In the over-centre latch of a folding drone arm, this roller is carried by a lever and rides over the domed head of a hardened setting bolt until it lies just past the crown, where it holds 1.5 kN. The bolt is set 0.1 mm past touching for that load, and the crown stands 0.12 mm higher, so the roller passes it under about 1.5 x 0.22 / 0.1 = 3.3 kN. It turns on a 7.96 mm pin of 303 stainless in a fork 19 mm wide, the dome has a 20 mm radius and is centred in the fork, and the arm's round sleeve passes 12.5 mm from the pin's axis. The latch is worked by hand several times a day, outdoors among dust and crop chemicals, without regular greasing, and 1200 rollers are needed a year.

The trouble is the contact: a plain cylinder would touch the dome at a point and soon be dented by 1.5 kN. I hollow the roller's waist to a 22 mm radius, slightly more than the dome's 20 mm, so the two nearly match across the roller and the load spreads. The hollow also keeps the roller centred on the bolt.

The steel is 420 stainless, which resists the chemicals and can be hardened. It is turned from bar, then hardened and tempered to 48 HRC.

The outside is 15 mm, 5 mm clear of the sleeve, and the waist is 14 mm. With an 8.1 mm bore that leaves almost 3 mm of wall at the thinnest place. A length of 18.6 mm gives 0.4 mm of play in the fork. On the pin the load is 1500 / (8 x 18.6) = 10 MPa at rest, but the roller turns under the peak at the crown, 3300 / (8 x 18.6) = 22 MPa. At that, bare stainless on stainless may gall when dry, so after hardening the bore must get a bonded dry-film lubricant, about 0.01 mm thick, for which the 0.14 mm of play on the pin leaves room.

The model, in CadQuery:

```python
"""Latch roller."""

import cadquery as cq

LEVER_PIN_D = 8
FORK_GAP = 19
ROLLER_D = 15
ROLLER_WAIST = 14
ROLLER_COVE = 22

length = FORK_GAP - 0.4

cove = (
    cq.Workplane("XZ")
    .moveTo(ROLLER_WAIST / 2 + ROLLER_COVE, length / 2)
    .circle(ROLLER_COVE)
    .revolve(360, (0, 0), (0, 1))
)

result = (
    cq.Workplane("XY")
    .circle(ROLLER_D / 2)
    .extrude(length)
    .faces("<Z or >Z")
    .edges()
    .chamfer(0.3)
    .faces(">Z")
    .workplane()
    .hole(LEVER_PIN_D + 0.1)
    .cut(cove)
)
```
